The robot's battery pack stands on a steel base plate and must not lift or slide sideways, even when the robot is tipped over for service. The pack is 168 mm wide, 180 long and 103 high, and weighs 4.8 kg; other stops hold it lengthwise. A 4 mm foam pad lies on top and should end up squeezed to 2.8 mm. From the pack's centre, on the plate's top face, there are four M5 threads at 101 mm to each side and 15 mm fore and aft. The next plate is 137 mm above the base plate, and moving parts begin 132 mm to each side. The pack has to come out for replacement. We build 80 robots a year, with one of these in each.

Tipped over, the pack pulls with 47 N, so this is a light job, and one bent piece can do it. I laser-cut a strip of 2 mm S235, 50 mm wide, and bend it into a hat over the pack.

Inside, the hat is 105.8 mm high: the pack's 103 plus 2.8 of squeezed foam. The height therefore sets the pressure on the foam when the feet are screwed down. The legs stand 0.2 mm off the pack's sides and stop it from sliding.

The feet reach 108 mm from the centre. Their holes are 6 mm for M5 screws, which leaves half a millimetre all round for the scatter of four bends. With 23.5 N on each side and about 17 mm from leg to screws, the feet see under 20 MPa from the pack's weight.

The model, in FreeCAD:

```python
"""Battery strap. The origin lies over the pack's centre, on the crown's underside, 105.8 mm above the base plate; the legs run down along -Z, and Y runs along the pack."""

import math
import FreeCAD as App
import Part
from FreeCAD import Vector

SQUEEZED = 0.7  # what is left of a foam's thickness
BATTERY = (168, 180, 103)
PAD_T = 4
STRAP_W = 50
STRAP_T = 2
STRAP_SCREW_X = 101
STRAP_FOOT = 24

t = STRAP_T
inside = BATTERY[0] / 2 + 0.2  # inner face of a leg
base = -(BATTERY[2] + SQUEEZED * PAD_T)  # underside of the feet
end = inside + STRAP_FOOT


def point(x, z):
    return Vector(x, -STRAP_W / 2, z)


def line(a, b):
    return Part.LineSegment(point(*a), point(*b)).toShape()


def bend(centre, r, start):
    """A quarter circle in the section, counter-clockwise from the start angle in degrees."""
    angles = [math.radians(start + a) for a in (0, 45, 90)]
    return Part.Arc(*[point(centre[0] + r * math.cos(a), centre[1] + r * math.sin(a)) for a in angles]).toShape()


# Right-angled bends with an inner radius of one thickness
upper = (inside - t, -t)
lower = (inside + 2 * t, base + 2 * t)

# Half of the hat section: half its crown, a leg, a foot
section = Part.Wire([
    line((0, 0), (upper[0], 0)),
    bend(upper, t, 0),
    line((inside, upper[1]), (inside, lower[1])),
    bend(lower, 2 * t, 180),
    line((lower[0], base), (end, base)),
    line((end, base), (end, base + t)),
    line((end, base + t), (lower[0], base + t)),
    bend(lower, t, 180),
    line((inside + t, lower[1]), (inside + t, upper[1])),
    bend(upper, 2 * t, 0),
    line((upper[0], t), (0, t)),
    line((0, t), (0, 0)),
])
half = Part.Face(section).extrude(Vector(0, STRAP_W, 0))

# Rounded corners of the foot
corners = [e for e in half.Edges
           if abs(e.BoundBox.Center.x - end) < 0.01
           and abs(abs(e.BoundBox.Center.y) - STRAP_W / 2) < 0.01
           and abs(e.Length - t) < 0.01]
half = half.makeFillet(4, corners)

# Screw holes
holes = [Part.makeCylinder(6 / 2, t + 2, Vector(STRAP_SCREW_X, side * (STRAP_W - 20) / 2, base - 1)) for side in (1, -1)]
half = half.cut(holes)

result = half.fuse(half.mirror(Vector(0, 0, 0), Vector(1, 0, 0))).removeSplitter()
Part.show(result)
```
